In a field robot's battery box, a 42 kg battery slides in lengthways on two rails. One of these parts stands at each end of the rails and keeps the battery in place.

- Battery: 480 long, 260 wide, 220 mm high, its upright edges rounded by 10 mm.
- Rails: 25 mm square tubes with open ends, 471 mm long, centred 90 mm left and right of the battery's middle, on a floor of 2 mm sheet steel.
- A removable bar, 340 x 40 x 8 mm, closes each end after loading. Its two M8 bolts sit 152 mm left and right, 63 mm above the floor, and go in from outside.
- Foam on the bar needs 3.5 mm between bar and battery.
- Equipment begins 186 mm from the middle on both sides.
- Two steel straps, bolted through the floor, pass over the battery with 1 mm to spare at each side and keep it from tipping.
- Shocks of 3 g in any level direction.
- 100 a year.

The battery must pass over this part, yet be held by it sideways and carry the end bar. That gives a U: a low sill with an ear at each side.

- The sill is 25 mm high, level with the rails, so the battery slides over it. It also closes the rails' open ends.
- The ears stand 262 mm apart, 1 mm more than the battery's width on each side, and rise to 83 mm, the bar's upper edge. They overlap only its last 4.5 mm, where the rounded edges widen the gap to 2.6 mm, so the straps stop a straight shift first, after 1 mm, and the ears hold an end that swings further.
- The part is 340 mm wide, like the bar, and stays 16 mm clear of the equipment.

Thickness is 8 mm. On 471 mm rails this puts the outer faces 487 mm apart, which leaves the foam its 3.5 mm at each end. It also gives M8 threads enough depth, so no loose nuts are needed beside the battery.

At 3 g the battery pushes with 1.24 kN, 0.62 kN an ear, 38 mm above the sill. Over 39 x 8 mm that is 56 MPa. The sill bears more: the ears stand outside the rails, and the thin floor hardly keeps them upright, so the sill twists between ear and rail. 0.62 kN at 63 mm above the floor is 39 N m, which makes 90 MPa of shear in 25 x 8 mm; S235 yields at 136 MPa. S235 plate, laser-cut and tapped, is welded to floor and rails.

CAD program (FreeCAD, mm):

```python
"""Battery cradle. It closes the rails' ends; the battery slides between its ears.

Drawn lying flat: x runs across from the battery's middle, y up from the floor, and z outward from the rails' ends.
"""

import FreeCAD as App
import Part
from FreeCAD import Vector

BOTH = (-1, 1)
BATTERY = (480, 260, 220)
CRADLE_W = 340
CRADLE_T = 8
STOP_BAR_W = 40
STOP_BAR_Z = 63
STOP_BAR_Y = 152
TRAY_TUBE = (25, 25, 2)

STRAP_INSIDE = BATTERY[1] / 2 + 1

half, top = CRADLE_W / 2, STOP_BAR_Z + STOP_BAR_W / 2
side = [(half, 0), (half, top), (STRAP_INSIDE, top), (STRAP_INSIDE, TRAY_TUBE[1])]

points = [Vector(x, y, 0) for x, y in side + [(-x, y) for x, y in side[::-1]]]
outline = Part.Face(Part.makePolygon(points + points[:1]))
plate = outline.extrude(Vector(0, 0, CRADLE_T))

# The ears' top corners
corners = [e for e in plate.Edges
           if e.BoundBox.ZLength > CRADLE_T / 2 and abs(e.CenterOfMass.y - top) < 0.01]
plate = plate.makeFillet(5, corners)

holes = [Part.makeCylinder(8 / 2, CRADLE_T + 2, Vector(s * STOP_BAR_Y, STOP_BAR_Z, -1)) for s in BOTH]

result = plate.cut(holes)
Part.show(result)
```
